Job: one plate at each end of a motor's laminated steel core, to centre the bearing shield on the core's bore and to pass earth current between them. The air gap is only 1 mm. Sizes in mm; z = 0 is the core's end face.

- Core: 191.6 square, corners stepped in to about 66; slots with windings out to radius 85.
- Shield: flat face at z = 2, with a recess 184 H7, 3 deep.
- Four M8 bolts at (±86, ±55.5), each clamping with 7.5 kN. Slotted sleeves 12 across at (86, 55.5) and (-86, -55.5) must fit without play.
- Torque across the joint: 78 Nm peak.
- The core is dipped in resin and baked before the shields go on.
- 10,000 a year.

Mild steel S235 can be welded to the laminations, which fixes the plate and gives the earth path in one step. The plate is blanked to the core's own outline.

Accuracy comes last. After welding, the 12 mm holes are drilled, and they are plugged for the dip, so that no resin narrows them. After baking, face and register are turned true to the core's bore, so weld distortion and resin don't reach the air gap. Turning also leaves bare metal for the earth contact.

The flat is 2 mm thick. The register, 184 g6, stands 2.5 mm above it. That is 0.5 mm short of the recess floor, so the shield seats on the flat face and not on the ring.

The 176 mm bore keeps the steel 3 mm outside the slots and leaves a register ring 4 mm wide.

The model, in FreeCAD:

```python
"""Stator end plate. From the face that lies on the stack."""

import FreeCAD as App
import Part
from FreeCAD import Vector
from math import cos, radians, sin, tan

half = 96
end_plate_t = 2  # a steel plate is welded to each end of the stack
stack_step = 66
lobe_r, step_r = 7, 12
lead_in = 0.5
register_d, register_bore, register_h, register_play = 184, 176, 2.5, 0.03
tie_x = 86
tie_y = 55.5
ties = [(tie_x, tie_y), (-tie_x, tie_y), (-tie_x, -tie_y), (tie_x, -tie_y)]
dowel_d = 12
resin_t = 0.2
weld_w, weld_floor, weld_depth = 4, 2, 0.8  # a groove along the middle of each side holds a weld seam


def polar(r, angle):
    return r * cos(radians(angle)), r * sin(radians(angle))


def turned(corners, angle):
    c, s = polar(1, angle)
    return [(x * c - y * s, x * s + y * c, *r) for x, y, *r in corners]


def repeated(corners, count):
    return [corner for k in range(count) for corner in turned(corners, k * 360 / count)]


def mirrored(corners):
    """A half outline above the X axis, closed by its image below."""
    return [(x, -y, *r) for x, y, *r in corners] + corners[::-1]


def rounding(before, corner, after):
    """Start, middle and end of the arc that rounds a corner (x, y, radius); the corner alone if it is sharp."""
    point = Vector(corner[0], corner[1], 0)
    if len(corner) == 2:
        return [point]
    a, b = ((Vector(other[0], other[1], 0) - point).normalize() for other in (before, after))
    opening, r = a.getAngle(b) / 2, corner[2]
    return [point + a * (r / tan(opening)), point + (a + b).normalize() * (r / sin(opening) - r), point + b * (r / tan(opening))]


def outline(corners):
    """A closed face through corners (x, y) or (x, y, radius)."""
    arcs = [rounding(corners[k - 2], corners[k - 1], corners[k]) for k in range(len(corners))]
    edges = []
    for last, arc in zip(arcs[-1:] + arcs, arcs):
        if (arc[0] - last[-1]).Length > 1e-6:
            edges.append(Part.LineSegment(last[-1], arc[0]).toShape())
        if len(arc) == 3:
            edges.append(Part.Arc(*arc).toShape())
    return Part.Face(Part.Wire(edges))


def stepped(side, step):
    """The square of the frame with its corners stepped in, so that a key reaches the bolts of the motor's mounting flange."""
    return repeated([(side, step, lobe_r), (step, step, step_r), (step, side, lobe_r)], 4)


def grooved(inset=0):
    """Outline of the stator, with its four weld grooves."""
    side = half - inset
    return repeated(mirrored([(side, weld_w / 2), (side - weld_depth, weld_floor / 2)]) + stepped(side, stack_step - inset)[:3], 4)


lamination_outline = grooved(resin_t)

r, top = (register_d - register_play) / 2, end_plate_t + register_h
plate = outline(lamination_outline).extrude(Vector(0, 0, end_plate_t))
register = Part.makeCylinder(r, register_h - lead_in, Vector(0, 0, end_plate_t))
lead = Part.makeCone(r, r - lead_in, lead_in, Vector(0, 0, top - lead_in))
plate = plate.fuse([register, lead])

plate = plate.cut(Part.makeCylinder(register_bore / 2, top + 2, Vector(0, 0, -1)))
for x, y in ties:
    plate = plate.cut(Part.makeCylinder(dowel_d / 2, end_plate_t + 2, Vector(x, y, -1)))

result = plate.removeSplitter()
Part.show(result)
```
